- Catches the latch of a hinged window on a cabinet door, and holds the window on its foam seal.
- Datum: the door's outer face and the latch's axis, which is square to it.
- The window's edge lies 19 mm from the axis. Its front stands 55 mm off the door, and the keeper shouldn't stand higher.
- The latch's steel cam is 16 wide and 3 thick, and turns through 90°. When shut, its tip reaches 30 mm from the axis, and its outer face lies 33.5 mm above the door. A 2 mm chamfer round that face leads the cam in and draws the window onto its seal.
- The cam must slide in without scratching painted parts.
- Load: 100 N outward on the cam, from someone pulling at the shut window.
- The door is 1.5 mm steel, reachable from behind. 30 a year.

A steel cam will rub here at every closing, so I choose acetal: it slides dry and doesn't mark the cam. At 30 pieces a year it is milled from a block; a mould would never pay.

The block is 16 x 60 mm and 42 mm high, and stands 2 mm from the window's edge. A slot runs along its whole length, so the cam can swing in from either end. It is 8 mm high, and its upper face lies at 33.5 mm, exactly where the cam pulls. It is 10.5 mm deep; the cam enters 9 mm, so its tip stays 1.5 mm clear.

The land above the slot is 8.5 mm thick. The weakest section is the 5.5 mm web behind the slot. The cam's chamfer leaves 7 mm of flat under the land. With 100 N acting in the middle of that, 9.75 mm from the web's middle, and only 16 mm of the web's length counted, the stress is 975 / 81 + 100 / 88 = 13 MPa.

Two M4 threads, 36 mm apart and 14 mm deep, take screws from behind the door. They end 11.5 mm below the slot.

The part in FreeCAD (millimetres):

```python
"""Window keeper. z = 0 is the door's outer face; the latch's axis is at x = -29, y = 0."""

import FreeCAD as App
import Part
from FreeCAD import Vector

BOTH = (-1, 1)

TRAY_T = 1.5
BOX_DOOR_PROUD = 20
WINDOW_PROUD = 55
CAM_GRIP = BOX_DOOR_PROUD + TRAY_T
CAM_SLOT = 8
KEEPER_SIZE, KEEPER_GAUGE, KEEPER_SLOT_D, KEEPER_THREAD_L = (16, 60, 42), 36, 10.5, 14

wide, deep, high = KEEPER_SIZE

keeper = Part.makeBox(wide, deep, high, Vector(-wide / 2, -deep / 2, 0))
corners = [e for e in keeper.Edges if e.BoundBox.ZLength > high / 2]
keeper = keeper.makeFillet(3, corners)

slot = Part.makeBox(
    2 * KEEPER_SLOT_D, deep, CAM_SLOT,
    Vector(-wide / 2 - KEEPER_SLOT_D, -deep / 2, WINDOW_PROUD - CAM_GRIP - CAM_SLOT),
)
holes = [Part.makeCylinder(4 / 2, KEEPER_THREAD_L, Vector(0, s * KEEPER_GAUGE / 2, 0)) for s in BOTH]
keeper = keeper.cut([slot] + holes)

result = keeper
Part.show(result)
```
